Cold refrigerant vapour returns to a chiller's compressor through a tube that must let no liquid drain into it at a stop, and must give as the compressor shakes by about 1 mm on its rubber mounts. From the cabinet's middle at ground level (x right, y rearward, z up), the compressor's 8 mm stub points to −x and ends at (−88, 15, 170), and the accumulator's upward socket for 9.52 mm tube has its rim at (−100, 120, 280) and is 8 mm deep. The side wall's inner face is at x = −124, the compressor's shell reaches x = −75, the shelf's underside is at z = 356 with a clip at (−100, 40, 325.5), and 6 mm of foam must fit round the tube; standstill pressure reaches 15 bar, and 1,500 a year are needed.

Copper tube of 9.52 × 0.7 mm brazes easily, slips over the 8 mm stub and fits the accumulator's socket. At 15 bar its hoop stress is only 1.5 × 8.12 / 1.4 = 8.7 MPa, so shaking decides the shape.

The tube leaves the compressor sideways, drops 70 mm, runs 85 mm forward and only then rises. This loop bends and twists instead of loading the joints; I estimate about 30 MPa for each millimetre of movement, to be tested.

It then climbs to 325.5 mm, 45 mm above the accumulator's rim, and comes down into the socket. Liquid in the accumulator would have to rise over that crest to reach the compressor.

Five CNC bends share a 20 mm radius, about twice the tube's diameter. Both ends stay straight for 8 mm brazed laps. At x = −112 the foam clears the side wall by about 1 mm.

CAD program (OpenSCAD, mm):

```openscad
// Suction line.

$fn = 96;

FLOOR = 50;
SPLIT = 356;
PLATE = 2;
DECK = FLOOR + PLATE;
SUCTION_TUBE = [9.52, 0.7];  // diameter, wall
SUCTION_BEND = 20;
LAP = 8;
LEVEL_PITCH = 27;
HAIRPINS = 5;
CORE_Z = (DECK + SPLIT) / 2;
TUBE_HOLES = [for (k = [0 : 2 * HAIRPINS - 1]) [0, (k + 0.5 - HAIRPINS) * LEVEL_PITCH]];
COMPRESSOR_Y = 15;
STUB_END = 88;
INTAKE_Z = 170;
LOOP_Z = 100;
COLD_X = -112;
TAIL_Z = 170;  // the accumulator's lower end
ACCUMULATOR_AT = [-100, 120];
ACCUMULATOR = [25, 110];
CORE_FOOT = CORE_Z + TUBE_HOLES[0][1];
CLIP_HEIGHT = CORE_FOOT - DECK;
CREST_Z = SPLIT - CLIP_HEIGHT;
SUCTION_LINE = [
    [LAP - STUB_END, COMPRESSOR_Y, INTAKE_Z],
    [COLD_X, COMPRESSOR_Y, INTAKE_Z],
    [COLD_X, COMPRESSOR_Y, LOOP_Z],
    [COLD_X, -70, LOOP_Z],
    [ACCUMULATOR_AT[0], -70, CREST_Z],
    [ACCUMULATOR_AT[0], ACCUMULATOR_AT[1], CREST_Z],
    [ACCUMULATOR_AT[0], ACCUMULATOR_AT[1], TAIL_Z + ACCUMULATOR[1] - LAP]
];
eps = 0.01;

function unit(v) = v / norm(v);

// Direction of the leg that leaves point i
function heading(points, i) = unit(points[i + 1] - points[i]);

// Angle by which the line turns at point i
function turn(points, i) = acos(heading(points, i - 1) * heading(points, i));

// Length that the bend at point i takes from each of its legs
function trim(points, i, radius) =
    i == 0 || i == len(points) - 1 ? 0 : radius * tan(turn(points, i) / 2);

module leg(a, b, d) {
    v = b - a;
    translate(a)
        rotate([0, acos(v[2] / norm(v)), atan2(v[1], v[0])])
            cylinder(d = d, h = norm(v));
}

module bend(points, i, radius, d) {
    u = heading(points, i - 1);
    v = heading(points, i);
    inward = unit(v - (u * v) * u);
    centre = points[i] - u * trim(points, i, radius) + inward * radius;
    x = -inward;
    z = cross(x, u);
    multmatrix([
        [x[0], u[0], z[0], centre[0]],
        [x[1], u[1], z[1], centre[1]],
        [x[2], u[2], z[2], centre[2]],
        [0, 0, 0, 1]
    ])
        rotate_extrude(angle = turn(points, i))
            translate([radius, 0])
                circle(d = d);
}

// A round bar along a line with rounded corners; its two ends stand out by over.
module route(points, radius, d, over = 0) {
    last = len(points) - 1;
    for (i = [0 : last - 1]) {
        u = heading(points, i);
        leg(points[i] + u * (trim(points, i, radius) - (i == 0 ? over : eps)),
            points[i + 1] - u * (trim(points, i + 1, radius) - (i + 1 == last ? over : eps)),
            d);
    }
    for (i = [1 : last - 1])
        bend(points, i, radius, d);
}

module pipe(points, radius, d, wall) {
    difference() {
        route(points, radius, d);
        route(points, radius, d - 2 * wall, over = eps);
    }
}

// The line starts at the origin.
pipe([for (p = SUCTION_LINE) p - SUCTION_LINE[0]], SUCTION_BEND, SUCTION_TUBE[0], SUCTION_TUBE[1]);
```
